Staff operate a warehouse robot at a 7 inch touch display with two buttons on either side, and this frame holds it all on the sloping face of a 3 mm plastic hood. From the display's centre: the glass is 164 × 98 × 3 mm with an active area of 155 × 86, and its back plate has screw holes at ±89 and ±40 mm. The buttons need 19 mm panel holes at ±115 and ±32.5 mm; their threads are 18 mm long, with 2.5 mm nuts behind the hood. The hood's opening, 196 × 113 mm, must be hidden, and no screw may show. Hands and cleaning cloths pass over it daily. 150 a year.

No screw may show, so everything fastens from behind. Display and hood screws go into brass M3 inserts, set in blind holes 5.2 mm deep in an 8 mm thick frame.

I rout it from dark grey polycarbonate sheet: it takes knocks, and 150 a year need no mould. The back is cut first, with a 165 × 99 mm rebate, 3.2 mm deep, that centres the glass and sinks it level with the rear face.

At 284 × 128 mm the frame covers the hood's opening by about 7 mm above and below, and takes in the buttons at the sides. Frame, hood and nut add up to 13.5 mm, within the buttons' 18 mm of thread.

The window matches the active area. Its edge is bevelled by 4 mm, so a finger reaches the screen's border and a cloth its corners. The outer edge has a 2.5 mm chamfer, and the corners are 18 mm in radius.

The part in FreeCAD (millimetres):

```python
"""Bezel."""

import FreeCAD as App
import Part
from FreeCAD import Vector

BEZEL_W = 284
BEZEL_H = 128
BEZEL_T = 8
BEZEL_R = 18
BEZEL_EDGE = 2.5
SCREEN_W, SCREEN_H, SCREEN_BEVEL = 155, 86, 4
SCREEN_R = 2.5
GLASS_W, GLASS_H, GLASS_T = 164, 98, 3
GLASS_REBATE, INSERT_HOLE = (GLASS_W + 1, GLASS_H + 1, 3.5, GLASS_T + 0.2), (4, 5.2)  # the bezel's M3 inserts
DISPLAY_SCREWS = [(x, y) for x in (-89, 89) for y in (-40, 40)]
BEZEL_SCREWS = ((-125, 0), (125, 0))
BUTTONS = [(x, y) for x in (-115, 115) for y in (-32.5, 32.5)]
BUTTON_HOLE = 19.2


def rounded_box(w, h, r, t):
    box = Part.makeBox(w, h, t, Vector(-w / 2, -h / 2, 0))
    return box.makeFillet(r, [e for e in box.Edges if e.BoundBox.ZLength > t / 2])


bezel = rounded_box(BEZEL_W, BEZEL_H, BEZEL_R, BEZEL_T)
top_edges = [e for e in bezel.Edges if e.CenterOfMass.z > BEZEL_T - 0.01]
bezel = bezel.makeChamfer(BEZEL_EDGE, top_edges)

bezel = bezel.cut(rounded_box(SCREEN_W, SCREEN_H, SCREEN_R, BEZEL_T))
screen_edges = [
    e for e in bezel.Edges
    if e.CenterOfMass.z > BEZEL_T - 0.01
    and abs(e.CenterOfMass.x) < SCREEN_W / 2 + 1
    and abs(e.CenterOfMass.y) < SCREEN_H / 2 + 1
]
bezel = bezel.makeChamfer(SCREEN_BEVEL, screen_edges)

cuts = [rounded_box(*GLASS_REBATE)]
for x, y in BUTTONS:
    cuts.append(Part.makeCylinder(BUTTON_HOLE / 2, BEZEL_T + 2, Vector(x, y, -1)))
for x, y in (*DISPLAY_SCREWS, *BEZEL_SCREWS):
    cuts.append(Part.makeCylinder(INSERT_HOLE[0] / 2, INSERT_HOLE[1], Vector(x, y, 0)))

result = bezel.cut(cuts)
Part.show(result)
```
